- Closes the gap between a drone's plastic nose cover and the frame beams beneath its rear edge, to keep spray off the electronics.
- Datum: centre line of the craft, at the rear face of the front cross beam; y forward.
- Flat beam tops, all level: the cross beam from y = 0 to 40 and 120 mm to each side; the side beams from x = 120 to 160. The beams' long edges are rounded to a 4 mm radius, so the side beams are flat only from x = 124 to 156.
- The cover's edge is 2 mm thick and stands 3 mm above these tops. It runs along y = 12.5 out to x = 113, slants back to about (146, −17), rounds a corner, and goes forward at x = 161.5 to y = 1. There the wall drops beside the beam. The left side mirrors this.
- The cover comes off for service and must seal again.
- Rain, spray chemicals, hose rinsing. 300 a year.

A thin plastic edge won't press a hard seal evenly, so this is closed-cell sponge, glued to the beams. It is 5 mm thick and squeezed to 3 mm, which takes up the waviness of cover and welds.

The strip is 10 mm wide. Under a 2 mm edge, that leaves about 4 mm on each side for the cover's position along the back.

It follows the cover's edge in one piece, because joints at the corners would leak first. The outline is about 323 × 40 mm, with round ends and no narrow necks, and is cut from flat sheet.

Along the sides the edge stands just outside the beam. The strip's centre line stays at x = 156.5 there, so that it keeps a footing of 4.5 mm on the beam's flat top. The cover's edge itself meets only its outer millimetre.

That millimetre hangs past the beam, so the edge alone bends it down instead of squeezing it. As the cover is drawn, about 18 mm of edge on each side has no proper seal, and hose water can get in. The strip therefore relies on a lip inside each of these corners, which the cover's designer is asked to add before the strip is made: 2 mm thick, 10 mm wide, of the cover's own plastic, glued in flush with the edge from (146, −17) round to y = 6, with no gap in the glue. Along the sides it reaches from the wall's inner face at x = 160.5 in to 150.5. That covers the strip's whole footing, from x = 151.5 to 156, and squeezes it to 3 mm on the flat of the beam. This stays the place to watch in a rinse test.

The part in FreeCAD (millimetres):

```python
"""Nose gasket, lying on z = 0. The brief's y = 0 is y = 160 here."""

import FreeCAD as App
import Part
from FreeCAD import Vector

BOX = 40
BEAM_X = 140
BEAM_OUT = BEAM_X + BOX / 2
GASKET_T = 5
GASKET_W = 10
NOSE_BACK = 169
NOSE_SKIRT_Y = 161


def sill_gasket(half):
    """Foam strip under a cover's wall."""
    r = GASKET_W / 2
    path = [Vector(-x, y, 0) for x, y in reversed(half)] + [Vector(x, y, 0) for x, y in half]

    # Go along the path and back, keeping the outline r to the right
    loop = path + path[-2:0:-1]
    corners = []
    for i, p in enumerate(loop):
        d1 = (p - loop[i - 1]).normalize()
        d2 = (loop[(i + 1) % len(loop)] - p).normalize()
        n1 = Vector(d1.y, -d1.x, 0)
        n2 = Vector(d2.y, -d2.x, 0)
        if d1.cross(d2).z > -1e-9:
            # round outer corner or strip end
            middle = p + (d1 - d2).normalize() * r
            corners.append((p + n1 * r, middle, p + n2 * r))
        else:
            # sharp inner corner
            q = p + (n1 + n2) * (r / (1 + n1.dot(n2)))
            corners.append((q, None, q))

    edges = []
    for i, (start, middle, end) in enumerate(corners):
        if middle is not None:
            edges.append(Part.Arc(start, middle, end).toShape())
        following = corners[(i + 1) % len(corners)][0]
        edges.append(Part.LineSegment(end, following).toShape())
    return Part.Face(Part.Wire(edges)).extrude(Vector(0, 0, GASKET_T))


def make_nose_gasket():
    return sill_gasket([(113, NOSE_BACK + 4), (146, 143), (BEAM_OUT - 3.5, 143), (BEAM_OUT - 3.5, NOSE_SKIRT_Y)])


result = make_nose_gasket()
Part.show(result)
```
